This plate hangs the right hip actuator of a walking exoskeleton from its pelvis frame. Datum: hip axis and the plate's outer face at the actuator; angles run from straight down toward the rear.

- Actuator, outside: drum 104 mm across; twelve M4 threads on a 92 mm circle, one at 140°. Its 80 mm bearing enters the plate by 4 mm.
- Inside, 10 mm from the datum face: a 63 × 5 shaft seal; stops on 8 mm dowels, 5 mm deep, round the screws at 80, 110, 170 and 200°. A link turns 1 mm away.
- A 3 mm lead passes at 140°, radius 53.8.
- Frame bracket, inside: M6 threads 108 and 142 up, 50 and 78 rearward; 8 mm dowels 125 up, 42 and 83 rearward.
- Two M5 waist posts, inside: 90 and 130 up.
- Loads: 207 N m sideways bending, 110 N m hip torque.
- Ten a year.

Sideways bending governs. The ring must be 10 mm thick to meet the faces on both sides. Just above the drum, that thickness and about 90 mm of width give 207 N m / 1,500 mm³ = 140 MPa. Higher up, the post holes leave about 68 mm. At 10 mm thick that would be 183 MPa, roughly doubled at a hole's edge, so the arm thickens outward to 15 mm and the figure falls to 81. The step starts at the drum's rim with a 7.9 mm radius.

I choose 7075-T6, which yields near 460 MPa, milled from plate in two set-ups and anodised.

Two reamed dowel holes 41 mm apart take the hip torque, 110 / 0.041 = 2.7 kN each, so the M6 screws only clamp. Eight of the ring's screw heads sink into counterbores, because the link passes 1 mm away. The other four holes are opened to 8 mm for the stops' dowels. The lead has a 10 mm hole.

The part in CadQuery (millimetres):

```python
"""Right hip plate. From the hip axis x runs down and y forward; z runs outward from the plate's outer face at the actuator."""

from math import cos, radians, sin
import cadquery as cq

ANKLE_Z, SHANK, THIGH = 100, 420, 390
KNEE_Z = ANKLE_Z + SHANK
HIP_Z = KNEE_Z + THIGH
PLATE = 10
HIP_EXTENSION = 20
HIP_FLEXION = 100
LEAD_IN = 0.5
DRUM_D = 104
BEARING_D = 80
BEARING_FROM = -4
SEAL_D = 63
SEAL_W = 5
SHOULDER_D = 68
RING_SCREW_R = 46
STOP_DOWEL_D = 8
STOP_DOWEL_L = 10
ANGLE_LEAD_HOLE = 10
BEAM_Z = 1035
BRACKET_H = 54
BRACKET_Y = (50, 78)
HIP_ROWS = (-17, 17)
HIP_DOWELS = (42, 83)
DOWEL_D = 8
DOWEL_PUSH = 0.02
HIP_PAD, HIP_BLEND, HIP_ARM, HIP_FRONT, HIP_REAR = 5, 7.94, 93, (-22, -10), (-48, 32)  # above the drum the plate is 15 thick
POST_Z = (1000, 1040)


def polar(r, angle):
    return r * cos(radians(angle)), r * sin(radians(angle))


def bolt_circle(r, count, first=0):
    return [polar(r, first + 360 * k / count) for k in range(count)]


def grid(xs, ys):
    return [(x, y) for x in xs for y in ys]


CLEAR = {4: 4.5, 5: 5.5, 6: 6.6}

STOPS_AT = 180 - (HIP_FLEXION - HIP_EXTENSION) / 2  # opposite the middle of the link's swing


def ring_holes(plate):
    """Eight screws sink into the ring. Four pass through the stops and their dowels, which fit no other hole."""
    mouths = bolt_circle(RING_SCREW_R, 12, STOPS_AT)
    stopped = [mouths[k] for k in (1, 2, -2, -1)]
    sunk = [p for p in mouths if p not in stopped]
    return (
        plate.copyWorkplane(cq.Workplane("XY", origin=(0, 0, -PLATE)))
        .pushPoints(mouths).circle(CLEAR[4] / 2).cutBlind(PLATE)
        .pushPoints(sunk).circle(7.5 / 2).cutBlind(4.4)
        .pushPoints(stopped).circle(STOP_DOWEL_D / 2).cutBlind(STOP_DOWEL_L / 2)
    )


RING_BORE = [(0, -PLATE), (SEAL_D + 2 * LEAD_IN, -PLATE), (SEAL_D, LEAD_IN - PLATE), (SEAL_D, SEAL_W - PLATE), (SHOULDER_D, SEAL_W - PLATE), (SHOULDER_D, BEARING_FROM),
             (BEARING_D, BEARING_FROM), (BEARING_D, -LEAD_IN), (BEARING_D + 2 * LEAD_IN, 0), (0, 0)]  # (diameter, z)


def hip_plate():
    beam, rim = HIP_Z - BEAM_Z, DRUM_D / 2
    top, under = beam - BRACKET_H / 2, beam + BRACKET_H / 2
    # (x, y, corner radius)
    arm = [(HIP_REAR[0], rim, 60), (under, HIP_REAR[1], 18), (under, HIP_ARM, 10), (top, HIP_ARM, 10), (top, HIP_FRONT[1], 22), (HIP_FRONT[0], -rim, 100)]
    plate = (
        cq.Workplane("XY", origin=(0, 0, HIP_PAD))
        .moveTo(0, -rim)
        .threePointArc((rim, 0), (0, rim))
        .polyline([(x, y) for x, y, r in arm], includeCurrent=True)
        .close()
        .extrude(-(PLATE + HIP_PAD))
    )
    for x, y, r in arm:
        corner = cq.selectors.NearestToPointSelector((x, y, (HIP_PAD - PLATE) / 2))
        plate = plate.edges("|Z").edges(corner).fillet(r)

    drum_space = (
        cq.Workplane("XY")
        .box(2 * DRUM_D, 2 * DRUM_D, DRUM_D, centered=(False, True, False))
        .edges("|Y").fillet(HIP_BLEND)
        .translate((-rim - HIP_BLEND, 0, 0))
    )
    bore = (
        cq.Workplane("XZ")
        .polyline([(d / 2, z) for d, z in RING_BORE])
        .close()
        .revolve(360, (0, 0), (0, 1))
    )
    plate = plate.cut(drum_space).cut(bore)

    plate = (
        plate.copyWorkplane(cq.Workplane("XY", origin=(0, 0, HIP_PAD)))
        .pushPoints(grid([beam + row for row in HIP_ROWS], BRACKET_Y)).hole(CLEAR[6])
        .pushPoints([(HIP_Z - z, 0) for z in POST_Z]).hole(CLEAR[5])
        .pushPoints([(beam, y) for y in HIP_DOWELS]).hole(DOWEL_D + DOWEL_PUSH)
        .pushPoints([polar((DRUM_D + ANGLE_LEAD_HOLE) / 2, STOPS_AT)]).hole(ANGLE_LEAD_HOLE)
    )
    return ring_holes(plate)


result = hip_plate().mirror("XZ")
```
